The first moving housing of a robot arm holds one joint's drive upright and carries the next joint on its side. Datum: the upright axis and the lower face.

- Drive: bearing and casing flange, 182 mm diameter, end 31 mm up. Sixteen M5 screws on a 171 circle reach 11.5 mm further. Above, the casing is 160 mm in diameter. A 3 mm dowel on the screw circle, opposite the side mouth, clocks it.
- Top: a cap seats 213 mm up; its 176.8 mm spigot goes 10 mm in, held by three radial M3 screws 5 mm in.
- Side: the next joint's axis is level, 112 mm up. Its 172 mm spigot enters 16 mm from a mouth 114 mm from the upright axis, with twelve radial M6 countersunk screws 8 mm in and a 5 mm key pin at the top.
- Cables pass between the two.
- Peak torque: 1,070 N m about the upright axis, 1,150 N m about the level one.
- 200 a year.

Two large bores meet at a right angle, with a clear way between them for cables. Milled from solid, most of the block would be chips, and 200 a year will not carry a die. So it is sand-cast in A356 with a cored inside, and only the seats, the notch and the holes are machined: the seats from three sides, the fifteen radial holes from outside, with the part indexed about each axis.

The barrel is 190 mm outside with 8 mm walls, which the seats thin to 4 mm round the bearing and 6.5 mm round the cap's spigot. Near the bottom the inside steps in to a collar with a 161 mm bore. It clears the 160 mm casing and gives the sixteen M5 screws 12.5 mm of thread. At 1,070 N m each screw's share is 1,070 / 0.0855 / 16 = 780 N.

The side branch is 187 mm outside, leaving 7.5 mm round the socket for the countersunk heads. The peak 1,150 N m twists that wall with about 3 MPa, before holes and keyway. A notch in the mouth takes the key pin. A 3 mm blend joins branch and barrel.

CAD program (CadQuery, mm):

```python
"""Base housing."""

import cadquery as cq

SHOULDER_OFFSET = 228
PITCH = {3: 0.5, 4: 0.7, 5: 0.8, 6: 1, 8: 1.25, 10: 1.5, 12: 1.75, 16: 2}
CLEARANCE = {3: 3.4, 4: 4.5, 5: 5.5, 6: 6.6, 8: 9, 10: 11, 12: 13.5}
SUNK_HEAD, SUNK_BELOW = 2.24, 0.3  # ISO 10642: head in diameters, and how far it lies under the face
TIGHT = 0.02
LEAD_IN = 0.5
SEAM, BAND = 2, 1.5  # gap between two links; thickness of the band over the link screws
CAP_SPIGOT = 10
CARTRIDGE_DOWEL = (3, 8, 2.5)
KEY_PIN, KEYWAY = (5, 10, 3.5, 4), (5.03, 7, 2)  # diameter, length, what stands out, distance from the seam; width, depth, corner

# Heights run from the housing's output face toward the cap.
d, wall = 190, 8
out = 112  # output face to the branch's axis
back = 122  # branch's axis to the cap's face
cap, gasket = 14, 7
spigot = (172, 16)  # output flange: diameter, length in the next link
link_screws = (12, 6, 20, 8)  # radial: count, thread, length, distance from the seam
bearing = (182, 140, 24, 80)  # crossed roller: outside, raceway, width, pilot
bearing_screws = (171, 16, 5, 35)  # circle, count, thread, length
casing = (160, 148, 5, 15)  # gear chamber outside, motor sleeve outside, flange, bulkhead

seat = SEAM + bearing[2] + casing[2]
mouth = out + back - cap - gasket
mouth_d = d - 2 * wall + 3
collar_top = seat + 3 * bearing_screws[2] + 6
neck = d - 2 * BAND

face = SHOULDER_OFFSET - out - SEAM  # from the joint's axis
blend = 3
throat = spigot[0] - 8


def turned(work, *corners):
    """A turned shape about the workplane's y axis. A corner is (diameter, height)."""
    return work.polyline([(across / 2, z) for across, z in corners]).close().revolve(360, (0, 0), (0, 1))


def branch_plane(x):
    """A plane across the branch: z points out of it, x toward the cap."""
    return cq.Plane(origin=(x, 0, out), xDir=(0, 0, 1), normal=(1, 0, 0))


def sunk_holes(plane, circle, count, m, depth):
    """Countersunk radial holes, half a step off the plane's x axis."""
    hole, sink = CLEARANCE[m], round(SUNK_HEAD * m + 2 * SUNK_BELOW, 2)
    screw = (
        cq.Workplane("XY")
        .polyline([(1, 0), (1, sink / 2 + 1), ((hole - sink) / 2, hole / 2), (-depth, hole / 2), (-depth, 0)])
        .close()
        .revolve(360, (0, 0), (1, 0))
        .val()
    )
    return (
        cq.Workplane(plane)
        .polarArray(circle / 2, 180 / count, 360, count)
        .eachpoint(lambda loc: screw.moved(loc), True)
    )


# The housing's outside: barrel, branch and the blend between them.
barrel = cq.Workplane("XY").circle(d / 2).extrude(mouth).rotate((0, 0, 0), (0, 0, 1), 120)
branch = cq.Workplane(branch_plane(0)).circle(neck / 2).extrude(face)
housing = (
    barrel.union(branch)
    .edges()
    .filter(lambda e: e.geomType() not in ("LINE", "CIRCLE"))
    .fillet(blend)
)

# The way through the branch, and the bore that takes a joint's output flange.
wide, step = max(neck - 20, throat + 4), face - spigot[1] - 2
way = turned(
    cq.Workplane("ZX", origin=(0, 0, out)),
    (0, 0),
    (wide, 0),
    (wide, step - 14),
    (throat, step - 2),
    (throat, face - spigot[1]),
    (spigot[0], face - spigot[1]),
    (spigot[0], face - LEAD_IN),
    (spigot[0] + 2 * LEAD_IN, face),
    (0, face),
)
housing = housing.cut(way.cut(cq.Workplane("XY").circle(d / 2 - 1).extrude(collar_top)))

# The notch that clocks a link on the key pin; the band covers it.
keyway = (
    cq.Workplane("XY", origin=(face, 0, out + spigot[0] / 2 - 1))
    .rect(2 * KEYWAY[1], KEYWAY[0])
    .extrude(KEY_PIN[1])
    .edges("|Z")
    .fillet(KEYWAY[2])
)
housing = housing.cut(keyway)

# The room round the motor, and the cap's seat.
room, deep = d - 2 * wall, mouth - CAP_SPIGOT - 1
housing = housing.cut(
    turned(
        cq.Workplane("YZ"),
        (0, collar_top - 2),
        (casing[0] - 3, collar_top - 2),
        (room, collar_top + 6),
        (room, deep),
        (mouth_d, deep),
        (mouth_d, mouth - LEAD_IN),
        (mouth_d + 2 * LEAD_IN, mouth),
        (0, mouth),
    )
)

# The bearing's seat, and the collar for its screws.
collar = casing[0] + 1
housing = housing.cut(
    turned(
        cq.Workplane("YZ"),
        (0, 0),
        (bearing[0] + 2 * LEAD_IN, 0),
        (bearing[0], LEAD_IN),
        (bearing[0], seat),
        (collar, seat),
        (collar, collar_top + 5),
        (0, collar_top + 5),
    )
)

# Tapped holes and the dowel's hole in the collar.
circle, count, m, length = bearing_screws
tap_depth = length - (seat - SEAM - m - 0.5) + 1
collar_face = cq.Workplane("XY", origin=(0, 0, seat))
for hole_d, depth in ((round(m - PITCH[m], 1), tap_depth + 3 * PITCH[m]), (m, tap_depth)):
    housing = housing.cut(
        collar_face.polarArray(circle / 2, 180 / count, 360, count).circle(hole_d / 2).extrude(depth)
    )

dowel_d, dowel_length, dowel_out = CARTRIDGE_DOWEL
housing = housing.cut(
    collar_face.pushPoints([(-circle / 2, 0)]).circle((dowel_d - TIGHT) / 2).extrude(dowel_length - dowel_out)
)

# Radial screws of the cap and of the next link.
housing = housing.cut(sunk_holes(cq.Plane(origin=(0, 0, mouth - CAP_SPIGOT / 2)), d, 3, 3, wall))
housing = housing.cut(
    sunk_holes(branch_plane(face - link_screws[3]), neck, link_screws[0], link_screws[1], (neck - spigot[0]) / 2 + 1)
)

result = housing
```
